Needed: 600 hollow bolts a year. Each holds a water head on the tail of a weld gun's arm and leads cooling water both ways.

Measured from the arm's end face, outward positive:

- Water head: 40 mm long, 16 mm bore, with ring galleries at 7 to 17 mm (return) and 23 to 33 mm (supply). A 16 × 2 O-ring lies in each end face, in a recess of 20.8 mm.
- Arm: a 16 mm counterbore 4 mm deep, then an M14 × 1.5 thread to 22 mm depth.
- A nylon tube, 6 mm outside and 4.5 mm inside, carries the supply down the arm. The bolt has to hold its end. The return comes back round the tube.
- Water at up to 4 bar; the joint is undone for service.

Two streams share one bolt, so its bore is stepped. From the threaded end an 8.5 mm bore runs to just past the return's cross hole. It leaves 28 mm² round the tube for the return, more than the tube's own 16 mm². Beyond it the bore narrows to 5.8 mm, into which the 6 mm tube is pressed: that holds the tube and parts the streams.

A 6 mm cross hole at 28 mm feeds the narrow bore; another at 12 mm empties the wide one.

The 15.95 mm shank is 42 mm long, so it enters the arm's counterbore by 2 mm. Then 17 mm of M14 follow. The thread must run to within 2 mm of the shank, so that its run-out stays in the counterbore; 14 mm of full thread then grip in the arm, one diameter. The head is a 25 mm hexagon with a 24.4 mm collar, which covers the outer O-ring's recess.

It is turned from hexagon bar, so the head needs no milling. Stainless 303 machines well and won't rust in the water.

The model, in build123d:

```python
"""Banjo bolt. Z = 0 is the underside of its head, 40 mm outside the arm's end face; Z points outward."""

from math import radians, tan
from typing import NamedTuple
from build123d import *

WATER_L = 40
WATER_PORT_Z = (12, 28)
BANJO_D = 16
BANJO_AF, BANJO_HEAD_T, BANJO_COLLAR = 25, 12, 2
BANJO_THREAD, BANJO_L = 14, 59


def half_section(points):
    """The sketch (r, z) that a turned piece is revolved from."""
    return Plane.XZ * Face(Wire.make_polygon([(r, z, 0) for r, z in points]))


DRILL_POINT = 140
UP = (0, 0, 1)
MINUS_Y = (0, -1, 0)


class Hole(NamedTuple):
    kind: str  # drill, tap, ream or bore
    at: tuple
    way: tuple
    d: float
    depth: float
    through: bool
    core: float  # the drill's diameter
    run: float  # the drill's depth
    pitch: float = 0
    seat: tuple = ()  # counterbore: diameter, depth
    lead: float = 0  # chamfer or countersink at the mouth
    point: float = DRILL_POINT


def drilled(at, way, d, depth, through=True, seat=(), lead=0):
    return Hole("drill", at, way, d, depth, through, d, depth, seat=seat, lead=lead)


def hole_shapes(table):
    """What the holes of a table take away."""
    shapes = []
    for h in table:
        r, top = h.d / 2, h.seat[1] if h.seat else 0
        points = [(0, 0)] + ([(h.seat[0] / 2, 0), (h.seat[0] / 2, top)] if h.seat else [])
        points += [(r + h.lead, top), (r, top + h.lead)] if h.lead else [(r, top)]
        points += [(r, h.depth)] + ([(h.core / 2, h.depth), (h.core / 2, h.run)] if h.run > h.depth else [])
        points += [(0, h.run + (0 if h.through or h.kind == "bore" else h.core / 2 / tan(radians(h.point / 2))))]
        shapes.append(Location(Plane(h.at, z_dir=h.way)) * Solid.revolve(half_section(points), 360, Axis.Z))
    return shapes


BANJO_SHANK, INNER_TUBE_D, INNER_TUBE_PRESS = WATER_L + 2, 6, 0.2  # the tube is 6 x 0.75 nylon, pressed into the bolt
BANJO_BORES = [drilled((0, 0, -BANJO_L), UP, 8.5, BANJO_L - 24, False), drilled((0, 0, -BANJO_L), UP, INNER_TUBE_D - INNER_TUBE_PRESS, BANJO_L - 8, False)]
BANJO_CROSS_HOLES = [drilled((0, BANJO_D / 2, z - WATER_L), MINUS_Y, 6, BANJO_D) for z in WATER_PORT_Z]


def hexagon(across_flats):
    with BuildSketch(mode=Mode.PRIVATE) as section:
        RegularPolygon(across_flats / 2, 6, major_radius=False)
    return section.sketch


thread, shank, collar, corner = BANJO_THREAD / 2, (BANJO_D - 0.05) / 2, BANJO_AF / 2 - 0.3, BANJO_AF * 0.6
with BuildPart() as bolt:
    extrude(Pos(0, 0, -BANJO_L) * hexagon(BANJO_AF), BANJO_L + BANJO_HEAD_T)
    revolve(half_section([
        (0, -BANJO_L), (thread - 1, -BANJO_L), (thread, 1 - BANJO_L), (thread, -BANJO_SHANK), (shank - 0.5, -BANJO_SHANK), (shank, 0.5 - BANJO_SHANK), (shank, 0),
        (collar, 0), (collar, BANJO_COLLAR), (corner, BANJO_COLLAR + 1), (corner, BANJO_HEAD_T - 2), (corner - 3, BANJO_HEAD_T), (0, BANJO_HEAD_T)]), Axis.Z, mode=Mode.INTERSECT)
    add(hole_shapes(BANJO_BORES + BANJO_CROSS_HOLES), mode=Mode.SUBTRACT)

result = bolt.part
```
